A field vehicle's steering housings pass through slots in its floor. Each housing can be clamped at three positions, and the slot must stay covered at all of them.

- Housing: upright cylinder, 100 mm diameter. It doesn't turn.
- Floor: flat sheet. Its slot is 226 × 106 mm with round ends, widened to a 136 mm circle at the middle.
- The housing stands at the slot's middle, or 60 mm to either side along the slot.
- The cover lies on the floor's upper face and moves with the housing.
- At the innermost position a wall stands 168 mm from the housing's axis. The cover may touch it.
- It keeps out splashed water, dust and mice, and carries no load.
- 80 a year.

With the housing 60 mm off centre, the far end of the slot lies 113 + 60 = 173 mm from its axis. The wall on the other side is only 168 mm away. A symmetrical cover that reaches far enough must therefore bend, which settles on rubber: EPDM sheet, 3 mm thick, which stands weather and lies flat by its own weight.

The outline is a slot shape of 360 × 160 mm. It reaches 180 mm each way, so 7 mm still laps the slot's end at the worst position, and the inboard end turns up 12 mm at the wall. Across the slot it laps the 136 mm circle by 12 mm a side.

The hole is 98 mm for a 100 mm housing, so the boot grips by its own stretch and needs no clamp. Being flat, it is laser-cut from sheet without a mould, and fits either way round.

CAD program (FreeCAD, mm):

```python
"""Leg boot. It grips the steering unit's housing and lies on the floor, whose slot it covers at every track."""

import FreeCAD as App
import Part
from FreeCAD import Vector

LEG_BOOT = (360, 160)
HOUSING_D = 100
LIP_T = 3

length, width = LEG_BOOT
r = width / 2
x = length / 2 - r

outline = Part.Wire([
    Part.LineSegment(Vector(-x, -r, 0), Vector(x, -r, 0)).toShape(),
    Part.Arc(Vector(x, -r, 0), Vector(x + r, 0, 0), Vector(x, r, 0)).toShape(),
    Part.LineSegment(Vector(x, r, 0), Vector(-x, r, 0)).toShape(),
    Part.Arc(Vector(-x, r, 0), Vector(-x - r, 0, 0), Vector(-x, -r, 0)).toShape(),
])
boot = Part.Face(outline).extrude(Vector(0, 0, LIP_T))
boot = boot.cut(Part.makeCylinder((HOUSING_D - 2) / 2, LIP_T))

result = boot
Part.show(result)
```
